This is the shaft of a drone's propeller motor. Heights are from the underside of the motor's fixed base.

It turns in two bearings of 12 bore, at 1 to 7 and 23 to 29. Above them sits the rotor bell, which must run true and without play: bore 12.00 from 29 to 43, then a counterbore 15.2 across up to 46. On the bell lie a 1.5 plate, a 9 thick propeller hub with a 10 mm pilot bore, and a 5 thick washer with a 10.3 bore. The propeller is bolted to the bell, so the shaft carries no drive torque.

The rotor lifts with 105 N at up to 4,600 rpm, and the shaft must keep it from pulling off. Below the base there is a hole 20.5 across and 3 deep. Air and some rain pass through. 180 a year.

Lift is the load to follow. The bell pushes up on a flange on the shaft, 15 across, which sits in the counterbore. At the other end, a clip in a groove under the lower bearing holds the shaft down. So the rotor stays on even if the press fit slips.

The bell's seat is 12.04, for a tight press. The bearing seats below it are 12.00, so they pass through the bell's bore first. Above the flange, a pilot of 9.94 centres the propeller and reaches 3 mm into the washer.

A 6 mm bore, 38.5 deep, saves about 9 g. The thinnest wall is 1.5, at the clip's groove, where 105 N over 35 mm² is only 3 MPa. The end stands 2.5 below the base and stays inside the hole.

Stainless 303 turns well and resists the damp. Both bearing seats are turned in one chucking, so they are in line.

The part in CadQuery (millimetres):

```python
"""Motor shaft."""

import cadquery as cq

MOTOR_BEARING, SHAFT_D, SHAFT_END, SHAFT_HOLLOW, LOWER_BEARING_Z, UPPER_BEARING_Z = (12, 24, 6, 15.8), 12, -2.5, 36, 1, 23
BELL_TOP = 46
BACKPLATE_T = 1.5
HUB_T = 9
PILOT_D = 10
PROP_Z = BELL_TOP + BACKPLATE_T


def make_turned(*profile):
    """Revolves (radius, z) corners about z."""
    return cq.Workplane("XZ").polyline(profile).close().revolve(360, (0, 0, 0), (0, 1, 0))


r, seat, top = SHAFT_D / 2, UPPER_BEARING_Z + MOTOR_BEARING[2] + 1, PROP_Z + HUB_T + 3
groove = [(r, LOWER_BEARING_Z - 1.3), (4.5, LOWER_BEARING_Z - 1.3), (4.5, LOWER_BEARING_Z), (r, LOWER_BEARING_Z)]  # DIN 6799 9

result = make_turned((0, SHAFT_HOLLOW), (3, SHAFT_HOLLOW), (3, SHAFT_END), (r - 0.4, SHAFT_END), (r, SHAFT_END + 0.4), *groove, (r, seat),
                     (r + 0.02, seat + 0.5), (r + 0.02, BELL_TOP - 3), (7.5, BELL_TOP - 3),
                     (7.5, BELL_TOP - 0.2), (PILOT_D / 2 - 0.03, BELL_TOP - 0.2), (PILOT_D / 2 - 0.03, top - 0.5), (PILOT_D / 2 - 0.5, top),
                     (0, top))
```
